The float that keeps a pool cleaner upright is a closed hollow egg made in two halves, and this is the upper one. The seam plane is the datum. The lower half, in PP, is 54 mm across there, or 55 mm over its own bead, which is 0.5 mm proud, and has a ring standing 2.5 mm above the seam, 52.2 mm outside and 50 mm inside. The joint must be watertight for good, in water up to 3 m deep. This half should displace enough for 0.65 N of gross lift. A ladder may knock the float sideways at the seam with 15 N. There is sun, chlorine and a smooth outside to keep, so that nothing snags. Make it for 30,000 floats a year.

PP is lighter than water, stands chlorine and welds to the PP half below. Plain PP turns brittle in the sun, so it must be a UV-stabilised grade. A half egg opens toward its seam, so it is injection moulded between a plain cavity and core.

The outside is half an ellipsoid, 27 mm in radius and 48 mm high. It displaces 73 cm3, which is 0.72 N of lift. A half ball of the same radius would hold only 41 cm3, or 0.40 N. With a wall of 2 mm, 3 m of water gives about 0.03 x 27 / 2 = 0.4 MPa, so the wall is set by knocks and moulding, not depth.

Inside the edge, a recess 2.6 mm deep takes the lower half's ring with 0.05 mm of clearance; this centres the halves for ultrasonic welding. The recess leaves only 0.85 mm of wall, so a bead, 0.5 mm proud, runs round the seam and thickens it. Its edge slopes back into the egg.

With a flat edge, this half could not be relied on to weld watertight: the ring fits loosely, so nothing would gather the ultrasonic energy into a line. So a pointed ridge that melts away in the weld runs all round the middle of the edge, 0.5 mm high and 60 degrees at its tip, so 0.6 mm wide at its foot; the edge is 1.35 mm wide. Before the ridge melts, the ring already stands 2 mm deep in the recess, so the halves are centred from the start. Trial welds must stay dry inside under 3 m of water.

CAD program (build123d, mm):

```python
"""Float top."""

import math
from build123d import *

def tan(degrees):
    return math.tan(math.radians(degrees))


CORE_DRAFT = 0.6
FLOAT_R = 27
FLOAT_HALF = 48
FLOAT_WALL = 2
SEAM_BEAD, SEAM_WIDTH, SEAM_LIP, SEAM_LIP_THICK = 0.5, 1.2, 2.5, 1.1
RIDGE_HEIGHT, RIDGE_ANGLE = 0.5, 60  # the ridge on the edge, which melts away in the weld


def polygon(points, plane=Plane.XZ):
    with BuildSketch(plane) as sketch:
        with BuildLine():
            Polyline(*points, close=True)
        make_face()
    return sketch.sketch


def turned(points, place=Plane.XY):
    """The solid that a profile of (radius, height) points sweeps about the z axis of a place."""
    with BuildPart() as solid:
        revolve(polygon(points), Axis.Z)
    return place.location * solid.part


def pin(diameter, start, end, place=Plane.XY, draft=CORE_DRAFT):
    """A round with draft: it has the diameter at the height start, and narrows toward end."""
    return turned([(0, start), (diameter / 2, start), (diameter / 2 - abs(end - start) * tan(draft), end), (0, end)], place)


def half_egg(inset, way, at_pole=None):
    """Half of the float's egg from its seam at z = 0, upward or downward, less an inset; at_pole is the inset at its end, if that differs."""
    with BuildPart() as egg:
        with BuildSketch(Plane.XZ):
            Ellipse(FLOAT_R - inset, FLOAT_HALF - (at_pole or inset))
            Rectangle(FLOAT_HALF, 2 * FLOAT_HALF, align=(Align.MIN, Align.MIN if way > 0 else Align.MAX), mode=Mode.INTERSECT)
        revolve(axis=Axis.Z)
    return egg.part


def seam_bead(way):
    return turned([(0, 0), (FLOAT_R + SEAM_BEAD, 0), (FLOAT_R + SEAM_BEAD - 0.1, way * SEAM_WIDTH / 2), (FLOAT_R - 0.5, way * 1.5 * SEAM_WIDTH), (0, way * 1.5 * SEAM_WIDTH)])


lip = FLOAT_R - FLOAT_WALL + SEAM_LIP_THICK + 0.05
with BuildPart() as top:
    add(half_egg(0, 1))
    add(seam_bead(1))
    add(half_egg(FLOAT_WALL, 1), mode=Mode.SUBTRACT)
    add(pin(2 * lip, 0, SEAM_LIP + 0.1, draft=3), mode=Mode.SUBTRACT)
    # The ridge points down from the middle of the edge; its root is sunk a little into the edge
    middle, root = (lip + FLOAT_R + SEAM_BEAD) / 2, 0.1
    half = (RIDGE_HEIGHT + root) * tan(RIDGE_ANGLE / 2)
    add(turned([(middle, -RIDGE_HEIGHT), (middle + half, root), (middle - half, root)]))

result = top.part
```
